This hub joins a mower blade to its motor shaft. Owners change blades themselves with one hand tool, and must not disturb the shaft nut.

Heights in mm from the blade's upper face, upward; the shaft is vertical.

- Shaft: 10 diameter from 0.5 up to a shoulder at 15, with a 3 × 3 × 10 key from 2 to 12. Under the shoulder lies a washer, 20 outside and 2 thick. Below 0.5 the shaft is M8, ending at -12.
- Nut: M8 flange nut, 17.9 across the flange, fitted from below.
- Blade: 1.5 thick, centre hole 19, two 5.3 holes at 16.5 either side of the axis.
- A fixed plate with a 58 hole starts at 7.5.
- 4,000 rpm; motor torque up to 0.23 N m; stones and wet clippings.
- 16,000 pieces a year.

At 4,000 rpm the blade must run true, so the bore, the blade's face and its centring spigot are machined in one set-up. The keyway and the M5 threads are cut as well; the rest can stay as cast. Die-cast A380 gives the ribless disc, hub and bosses cheaply at this volume and keeps the spinning mass low.

The spigot is 18.9 mm across and 1.4 mm high, just less than the blade's thickness. The nut's flange bears on the spigot and not on the blade, and the blade's 19 mm hole passes over it. Two M5 screws in bosses 8.5 mm deep hold the blade, so only they come out.

The hub rises to 13 mm and meets the washer. The keyway carries 0.23 N m / 5 mm = 46 N. The disc is 52 mm across with a raised outer rim that slings water outward; the rim stops at 7 mm, below the level of the fixed plate.

The model, in OpenSCAD:

```openscad
// Blade holder.

$fn = 180;

SIDES = [-1, 1];  // either side of the shaft's axis, along x
BOSS_DRAFT = 2;
BLADE_SCREW_R = 16.5;
BLADE_HOLE = 19;
HOLDER_H = 13;
HOLDER_R = 26;
HOLDER_BOSS_H = 8.5;
HOLDER_BORE = 10;
HOLDER_KEY = 3;
HOLDER_SPIGOT = [BLADE_HOLE - 0.1, 1.4];
eps = 0.01;

function lean(height, draft) = height * tan(draft);

function unit(v) = v / norm(v);

// Points of an arc of radius r that rounds the corner p between a and b.
function fillet(a, p, b, r, steps = 16) =
    let (
        u = unit(a - p),
        v = unit(b - p),
        half = acos(u * v) / 2,
        centre = p + unit(u + v) * r / sin(half),
        from = p + u * r / tan(half) - centre,
        start = atan2(from[1], from[0]),
        sweep = sign(cross(-u, v)) * (180 - 2 * half)
    )
    [for (i = [0:steps])
        let (angle = start + sweep * i / steps)
        centre + r * [cos(angle), sin(angle)]];

// A round boss: d across at its top z1, widening down to z0 by the draft.
module post(x, y, d, z0, z1, draft) {
    translate([x, y, z0])
        cylinder(h = z1 - z0, r1 = d / 2 + lean(z1 - z0, draft), r2 = d / 2);
}

// The disc with its rim and hub, turned about z.
module disc() {
    rim_top = [HOLDER_R - 2, 7];
    rim_foot = [HOLDER_R - 2.3, 3.5];
    hub_foot = [10.2, 3.5];
    hub_top = [9.8, HOLDER_H];

    rotate_extrude()
        polygon(concat(
            [[0, 0], [HOLDER_R, 0], [HOLDER_R - 0.2, 7], rim_top],
            fillet(rim_top, rim_foot, hub_foot, 0.8),
            fillet(rim_foot, hub_foot, hub_top, 1),
            [hub_top, [0, HOLDER_H]]
        ));
}

// A disc with a slinger rim, a hub, two screw bosses and a spigot that centres the blade.
module holder_casting() {
    disc();
    for (s = SIDES)
        post(s * BLADE_SCREW_R, 0, 9.6, 1, HOLDER_BOSS_H, BOSS_DRAFT);
    translate([0, 0, -HOLDER_SPIGOT[1]])
        cylinder(h = HOLDER_SPIGOT[1] + 1, d = HOLDER_SPIGOT[0]);
}

module through_hole(r) {
    translate([0, 0, -HOLDER_SPIGOT[1] - 1])
        cylinder(h = HOLDER_H + HOLDER_SPIGOT[1] + 2, r = r);
}

difference() {
    holder_casting();

    through_hole(HOLDER_BORE / 2 + 0.01);
    translate([0, 0, HOLDER_H - 0.4])
        cylinder(h = 0.4 + eps, r1 = HOLDER_BORE / 2, r2 = HOLDER_BORE / 2 + 0.4 + eps);

    for (s = SIDES)
        translate([s * BLADE_SCREW_R, 0, 0])
            through_hole(2.5);  // M5

    // keyway to DIN 6885
    translate([0, -HOLDER_KEY / 2, -HOLDER_SPIGOT[1] - 1])
        cube([HOLDER_BORE / 2 + 1.4, HOLDER_KEY, HOLDER_H + HOLDER_SPIGOT[1] + 2]);
}
```
